Design the on-off button on the back of a toy robot. It is the toy's only stop, so a child of three must find it and work it.

All depths are inward from the outer face of the battery door.
- The door is 1.5 thick there, with a round hole of 6.0.
- The latching switch behind it has a plunger 2.8 square. The plunger's tip is 1.3 deep, and the switch's face 6.8 deep. Its stroke is 1.5.
- The door comes off over the button, which stays on the switch.

Fingers press with up to 20 N, often off centre. The button must not come out through the door. Indoor use; 100,000 a year.

The plunger ends below the door's face, so the button is a cap that carries it outward. White ABS, moulded and cored from its inner end, does this in one piece 6.0 long.

It stands 1.7 proud of the door. After the 1.5 stroke 0.2 is left, so the switch always gets its full travel. A hard press then bears on the switch's own stop. The shank is 5.6 across at its tip, nearly 0.2 clear a side in the hole, and its rim is rounded by 0.6.

A collar of 6.8 sits 0.2 behind the door and cannot pass the hole. Pressed fully, it still clears the switch's face by 1 mm. A square socket, 2.72 across and 3 deep, is pressed on the plunger. Beyond it the core runs on as a 2.2 hole, which leaves a face 1.5 thick. The gate is on the collar, where nobody sees it.

The part in FreeCAD (millimetres):

```python
"""Power button. Along +z from its inner end. It stands proud of the door by more than its stroke; its collar keeps it behind the door."""

import math
import FreeCAD as App
import Part
from FreeCAD import Vector

THIN = 1.5  # the door, the floor under the switch's board, and the button's face
RIB_DRAFT = 0.6
BOARD_T = 1.2
PACK_FLOOR_Y = 35
PACK_BACK_Y = 51.5
PACK_INSIDE_Y = PACK_FLOOR_Y + THIN
POWER_TOP_Y = PACK_INSIDE_Y + BOARD_T
BUTTON_D = 5.6
BUTTON_HOLE_D = 6
BUTTON_STROKE = 1.5
BUTTON_GRIP = 3
SWITCH = (7, 7)
PLUNGER = (2.8, 5.5)
SWITCH_Y = POWER_TOP_Y + SWITCH[1]
BUTTON_Y = SWITCH_Y + PLUNGER[1] - BUTTON_GRIP  # the button's inner end
Z = Vector(0, 0, 1)


def slope(degrees):
    return math.tan(math.radians(degrees))


def post(tip, way, d, length, draft=RIB_DRAFT):
    """A boss or bore, d across at its tip, which widens with draft along way."""
    return Part.makeCone(d / 2, d / 2 + length * slope(draft), length, tip, way)


length, collar = PACK_BACK_Y + BUTTON_STROKE + 0.2 - BUTTON_Y, PACK_BACK_Y - THIN - 0.2 - BUTTON_Y
button = post(Vector(0, 0, length), -Z, BUTTON_D, length)
top_edge = max(button.Edges, key=lambda e: e.CenterOfMass.z)
button = button.makeFillet(0.6, [top_edge])
button = button.fuse(post(Vector(0, 0, collar), -Z, BUTTON_HOLE_D + 0.8, collar)).removeSplitter()

grip = PLUNGER[0] - 0.08
socket = Part.makeBox(grip, grip, BUTTON_GRIP, Vector(-grip / 2, -grip / 2, 0))
bore = post(Vector(0, 0, length - THIN), -Z, 2.2, length - THIN)
button = button.cut(socket).cut(bore).removeSplitter()

result = button
Part.show(result)
```
